This gear drives the output of a micro servo, so it carries the train's highest tooth load: 45 N at stall, a third of that lasting. 100,000 a year.

It spins at up to 330 rpm on a fixed, hardened 0.985 mm pin. Heights count from the top of the gear beneath it on that pin, where it rests; a plastic ceiling lies at 4.7 mm. Both mating gears are on an axis 5.42 mm away, with 20 degree teeth:

- Driver: 12 teeth, module 0.2, shift +0.5, from −0.3 to 1.95 mm. It stands on a 9.12 mm wheel whose top is at −0.3. Reduction 3.5:1.
- Driven: 34 teeth, module 0.25, shift −0.25, tip diameter 8.88 mm, from 2.0 to 4.5 mm, lowered in from above. Reduction 3.78:1.

Grease is provided.

45 N on teeth of module 0.25 calls for hardened steel, here 42CrMo4. Contact stress is estimated at 1400 MPa at stall and has to be proved by test.

A 3.78 reduction from 34 teeth gives a 9-tooth pinion. A shift of +0.35 lessens the undercut at its roots, and 0.43 mm of metal remains over the 1.0 mm bore. It is 2.95 mm long, so it spans the driven face with a little to spare. Its upper tooth ends are chamfered, because the output wheel slides down over them.

The lower wheel has 42 teeth and is 1.6 mm thick. At rest it lies 0.4 mm below the output wheel and 0.3 mm above the one beneath. Pinion and wheel touch, which leaves a hob no way out, so metal injection moulding forms both at once. The bore is reamed before hardening and runs with 0.015 mm of clearance.

The part in build123d (millimetres):

```python
"""Third gear."""

from collections import namedtuple
from math import acos, cos, pi, radians, sin, tan
from build123d import *

EDGE = 0.1  # lead-in on small metal pieces
Mesh, Gear = namedtuple("Mesh", "module pinion wheel"), namedtuple("Gear", "teeth shift addendum")
MESH_3 = Mesh(0.2, Gear(12, 0.5, 0.9), Gear(42, -0.5, 1.05))
MESH_4 = Mesh(0.25, Gear(9, 0.35, 0.95), Gear(34, -0.25, 1.0))
PRESSURE_ANGLE = 20
ROOT_ROOM = 0.15  # in modules, under the other gear's tips
BACKLASH = 0.025  # all off the wheels' teeth, so that the pinions keep blunt tips


def tip_radius(mesh, gear):
    return mesh.module * (gear.teeth / 2 + gear.shift + gear.addendum)


THIRD_FACE = 1.6
THIRD_PINION = 2.95
PIN_BORE = 1.0  # in the first and third gear, and in the top cover
DOWN = (Align.CENTER, Align.CENTER, Align.MAX)


def level(z):
    return Plane.XY.offset(z)


def under(z):
    """A plane that looks down, for features that hang."""
    return Plane((0, 0, z), x_dir=(1, 0, 0), z_dir=(0, 0, -1))


def gear_outline(mesh, gear):
    """Involute teeth: a pinion has a tooth on +x, a wheel a gap on -x."""
    module, (teeth, shift, _), angle = mesh.module, gear, radians(PRESSURE_ANGLE)
    mate, thinning, start = (mesh.wheel, 0, 0) if gear is mesh.pinion else (mesh.pinion, BACKLASH, 180 + 180 / teeth)
    base = module * teeth / 2 * cos(angle)
    root = module * (teeth / 2 + shift - mate.addendum - ROOT_ROOM)
    tip = tip_radius(mesh, gear)

    def flank(r, side):
        roll = acos(min(base / r, 1))
        half = (pi / 2 + 2 * shift * tan(angle) - thinning / module) / teeth + tan(angle) - angle - tan(roll) + roll
        return r * cos(half), side * r * sin(half)

    foot, sunk = max(base, root - module / 10), root - module / 2
    with BuildSketch() as tooth:
        with BuildLine():
            for side in (-1, 1):
                ThreePointArc(flank(foot, side), flank((foot + tip) / 2, side), flank(tip, side))
            ThreePointArc(flank(tip, -1), (tip, 0), flank(tip, 1))
            Polyline(flank(foot, -1), flank(sunk, -1), flank(sunk, 1), flank(foot, 1))
        make_face()
    with BuildSketch() as outline:
        Circle(root)
        with PolarLocations(0, teeth, start):
            add(tooth.sketch)
    return outline.sketch


def pinion(mesh, z, length):
    """Its upper tooth ends are chamfered, for the next wheel slides into mesh there."""
    r = tip_radius(mesh, mesh.pinion)
    with BuildPart() as teeth:
        with BuildSketch(level(z)):
            add(gear_outline(mesh, mesh.pinion))
        extrude(amount=length)
        with Locations((0, 0, z + length)):
            Cone(r - EDGE + length, r - EDGE, length, align=DOWN, mode=Mode.INTERSECT)
    return teeth.part


def compound_gear(driven, face, driving, length):
    """The wheel of one mesh with the pinion of the next on top."""
    with BuildPart() as gear:
        extrude(gear_outline(driven, driven.wheel), face)
        add(pinion(driving, face, length))
    return gear.part


stock = 0.0
blank = compound_gear(MESH_3, THIRD_FACE, MESH_4, THIRD_PINION)
bore = PIN_BORE
stock = stock

with BuildPart() as gear:
    add(blank)
    with Locations(under(0)):
        CounterSinkHole((bore - stock) / 2, bore / 2 + EDGE, counter_sink_angle=60)

result = gear.part
```
